- The floor on which two lift batteries slide into an unmanned aircraft from its open nose.
- Each battery is 185 × 72 × 54 mm and weighs 1.3 kg. They lie side by side, 3.2 mm apart.
- Distances run forward from the front face of the rear frame:
  - a 4 mm wall with the batteries' plugs stands across the tray at 97 to 101, and the batteries start at its front;
  - the middle frame, at 164 to 168, has an opening 155 mm wide;
  - the nose ring's web, at 272 to 274.5, has the same opening.
- Two plates support the tray from below, 62 mm either side of the middle, from 0 to 164.
- Pad backings 3 mm thick stand on it from 97 to 164, with inner faces 80.6 mm from the middle.
- A guide 3 mm thick stands on it between the batteries, from 101 to 272. Behind the wall stands a current sensor, from 72 to 86 and 28 mm wide, with its centre 47.6 mm left of the middle.
- Hard landing: 140 N from both batteries.
- 40 needed yearly.

The tray is a flat sliding floor with good support below, so 3 mm laser-cut plywood is enough. The longest free span is 104 mm, from middle frame to nose ring. With 0.76 N/mm on it the moment is 1.0 N m. The 75 mm of wood left beside the windows then sees 9 MPa.

From the middle frame forward it is 154.6 mm wide, to pass the 155 mm openings. Behind that frame it widens to 167.2 mm and so carries the pad backings. It ends 2 mm past the ring's web, which holds it up.

Two tabs enter the rear frame, and two slots take the plug wall. A window of 140 × 40 mm under each battery saves weight and leaves a strip on either side for the battery to slide on.

CAD program (CadQuery, mm):

```python
"""Battery tray. The lift packs slide in on it from the nose. Behind them stand the plug wall and the current sensor.
x points forward, with the rear frame's front face at x = 504; the tray's underside is at z = 0."""

import cadquery as cq

LEFT, RIGHT = 1, -1
SIDES = (LEFT, RIGHT)
RING_X = 776
RING_T = 2.5
PLY = 3
FRAME_T = 4
NOSE_FRAME_X = 668
BATTERY_FRAME_X = 500
TAB_W, TAB_Y, TAB_PLAY = 20, 30, 0.4
BATTERY_X, BATTERY_SIZE, BATTERY_PLAY, BATTERY_ROOM = 697.5, (185, 72, 54), 0.1, (4, 5)  # room beside and above each pack
BATTERY_Y, BATTERY_END = (BATTERY_SIZE[1] + PLY) / 2 + BATTERY_PLAY, BATTERY_X - BATTERY_SIZE[0] / 2
BATTERY_WAY = (2 * (BATTERY_SIZE[1] + BATTERY_ROOM[0]) + PLY, PLY + BATTERY_SIZE[2] + BATTERY_ROOM[1])
PAD_GAP = 7
BATTERY_CHEEK_Y = BATTERY_Y + BATTERY_SIZE[1] / 2 + PAD_GAP
WALL_X = BATTERY_END - FRAME_T


def tray_blank(outline, tabs, tab_y=TAB_Y):
    """A tray's outline from its half widths (x, y), with two tabs into each frame (x, thickness)."""
    points = [(x, -y) for x, y in outline] + outline[::-1]
    blank = cq.Sketch().polygon(points + points[:1])
    for x, thick in tabs:
        blank = blank.push([(x + thick / 2, side * tab_y) for side in SIDES]).rect(thick, TAB_W).reset()
    return blank.clean()


wide, half = BATTERY_CHEEK_Y + PLY, BATTERY_WAY[0] / 2 - 0.2
blank = tray_blank([(BATTERY_FRAME_X + FRAME_T, half), (WALL_X, wide), (NOSE_FRAME_X, wide), (NOSE_FRAME_X, half), (RING_X + RING_T + 2, half)], [(BATTERY_FRAME_X, FRAME_T)])
windows = (
    cq.Workplane("XY")
    .pushPoints([(BATTERY_X - 10, side * (BATTERY_Y - 3)) for side in SIDES])
    .rect(140, 40)
    .extrude(PLY)
    .edges("|Z")
    .fillet(15)
)
tray = (
    cq.Workplane("XY")
    .placeSketch(blank)
    .extrude(PLY)
    .pushPoints([(BATTERY_END - FRAME_T / 2, side * TAB_Y) for side in SIDES])
    .rect(FRAME_T + TAB_PLAY, TAB_W + TAB_PLAY)
    .cutBlind(PLY)
    .cut(windows)
)

result = tray
```
